Each stator tooth of a servo motor is wound with 80 turns of 0.53 mm enamelled wire. One insulating piece is needed on each side of the tooth, between wire and iron and between neighbouring coils.

Axes: the motor's axis is at y = 0, the tooth's centre line is x = 0.

- Tooth flank at x = 3.2, from y = 21.9 to 32.3; yoke face at y = 32.3.
- The next coil begins at a plane through the motor's axis, 15° from the tooth's centre line.
- The iron is 32.2 mm long. End pieces carry the slot's outline on for 2.7 mm past each end.
- At least 2 mm of surface path from wire to iron at the ends.
- Drive on 400 V mains; winding up to about 140 °C.
- It must let the winder reach the tooth, and take little room from the copper.
- 480,000 a year.

Every tenth of a millimetre here is lost to copper, so I use 0.2 mm polyester laminate, cut flat on a steel-rule die and folded hot. A moulded wall would have to be several times thicker.

One strip does both jobs. It starts with a 1.9 mm leg over the tooth's tip, runs down the flank and turns 5.25 mm along the yoke. From there a 10.8 mm flap folds back at 15° to the tooth, about 0.2 mm short of the plane where the next coil begins. The flap stands open for winding and is then closed over the coil's whole side, which parts it from its neighbour.

The liner is 37.2 mm long, so it laps 2.5 mm past each end of the iron. That gives the surface path and stays inside the 2.7 mm step of the end pieces. The inside radius of the folds is 0.3 mm.

The model, in OpenSCAD:

```openscad
// Slot liner.

$fn = 96;

teeth = 12;
sheet_t = 0.35;  // thin sheet for 500 Hz at top speed
sheets = 92;
stack_len = sheets * sheet_t;
tooth_w = 6.4;
tooth_root = 32.3;
liner_t = 0.2;
liner_radius = 0.3;
liner_legs = [1.9, 5.25, 10.8];  // reach along the tip and along the yoke from the tooth; the flap, which covers the coil's whole side
liner_from = 22;
liner_lap = 2.5;  // past each end of the stack, over the end cap's foot
liner_len = stack_len + 2 * liner_lap;
flap_angle = 90 + 180 / teeth;

function polar(radius, degrees) = radius * [cos(degrees), sin(degrees)];

function arc(centre, radius, from, to) =
    let (steps = ceil(abs(to - from) * $fn / 360))
    [for (i = [0 : steps]) centre + polar(radius, from + (to - from) * i / steps)];

// One face of the liner, from the tooth's tip round to the flap's end, inset from the outer face.
function liner_path(inset) =
    let (
        x = tooth_w / 2,
        bend = liner_radius + liner_t,
        r = bend - inset,
        knee = [x + liner_legs[1], tooth_root],
        flap_end = knee + polar(liner_legs[2], -flap_angle)
    )
    concat(
        [[x + liner_legs[0], liner_from + inset]],
        arc([x + bend, liner_from + bend], r, 270, 180),
        arc([x + bend, tooth_root - bend], r, 180, 90),
        arc(knee - [bend * tan(flap_angle / 2), bend], r, 90, 90 - flap_angle),
        [flap_end - polar(inset, 90 - flap_angle)]
    );

module liner() {
    outer = liner_path(0);
    inner = liner_path(liner_t);
    linear_extrude(height = liner_len, center = true)
        polygon(concat(outer, [for (i = [len(inner) - 1 : -1 : 0]) inner[i]]));
}

liner();
```
